The thin tube of a tap's spout cannot hold a thread. This part gives its end one, so that the aerator can be screwed off and descaled. Distances run outward from the tube's end face.

- Tube: brass, 25 mm outside; mouth bored to 23.2 mm, 3.8 mm deep. The joint is permanent and watertight.
- Aerator sleeve: M22 × 1 internal thread, 25 mm outside, starting at 1.1 mm.
- Aerator insert: its flange faces the tube at 8.4 mm. A flat washer, 20.8 × 15 × 2 mm, seals between it and this part and needs 0.4 mm of squeeze.
- Load: 30 N hung on the sleeve; hand tightening.
- Flow about 19 L/min, water up to 90 °C.
- The edge between tube and sleeve is visible.
- Needed: 30,000 a year.

This is a plain turned ring in CW617N brass, which brazes to the tube and takes the same chrome.

The shank is 23.1 mm in diameter and 3.5 mm long, with 0.05 mm a side for the filler. A collar 0.8 mm thick and 25 mm across stops it at the tube's end, sets its depth without a jig and continues the tube's outside.

The M22 × 1 thread stands 6 mm beyond the collar. Its end is then 6.8 mm from the tube and leaves 1.6 mm for the 2 mm washer, the squeeze asked for. A relief at the foot of the thread lets the sleeve screw to within 0.3 mm of the collar.

The 17 mm bore leaves 1.8 mm of wall at that relief and an end face 1.8 mm wide for the washer. At 227 mm² the bore hardly slows the water.

CAD program (CadQuery, mm):

```python
"""Tip insert. z = 0 is the collar's outer face, 0.8 mm outward from the tube's end face; +z runs outward."""

import cadquery as cq

AERATOR_THREAD = 22  # EN 246: M22 x 1
LEAD = 0.7
TUBE_D = 25
BRAZE_PLAY = 0.1
TUBE_MOUTH = 23.2
TIP_D, TIP_IN, TIP_COLLAR, TIP_L, TIP_BORE, TIP_RELIEF = TUBE_MOUTH - BRAZE_PLAY, 3.5, 0.8, 6, 17, (AERATOR_THREAD - 2 * LEAD, 0, 1.5)
TIP_OUT = [(TIP_D - 0.6, -TIP_COLLAR - TIP_IN), (TIP_D, 0.5 - TIP_COLLAR - TIP_IN), (TIP_D, -TIP_COLLAR), (TUBE_D, -TIP_COLLAR), (TUBE_D, 0),
           (AERATOR_THREAD, 0), (AERATOR_THREAD, TIP_L - LEAD), (AERATOR_THREAD - 2 * LEAD, TIP_L)]

bore = [(TIP_BORE, TIP_L), (TIP_BORE, -TIP_COLLAR - TIP_IN)]
root, start, width = TIP_RELIEF

groove = (
    cq.Workplane("XY", origin=(0, 0, start))
    .circle((TUBE_D + 1) / 2)
    .circle(root / 2)
    .extrude(width)
)

result = (
    cq.Workplane("XZ")
    .polyline([(d / 2, z) for d, z in TIP_OUT + bore])
    .close()
    .revolve(360, (0, 0, 0), (0, 1, 0))
    .cut(groove)
)
```
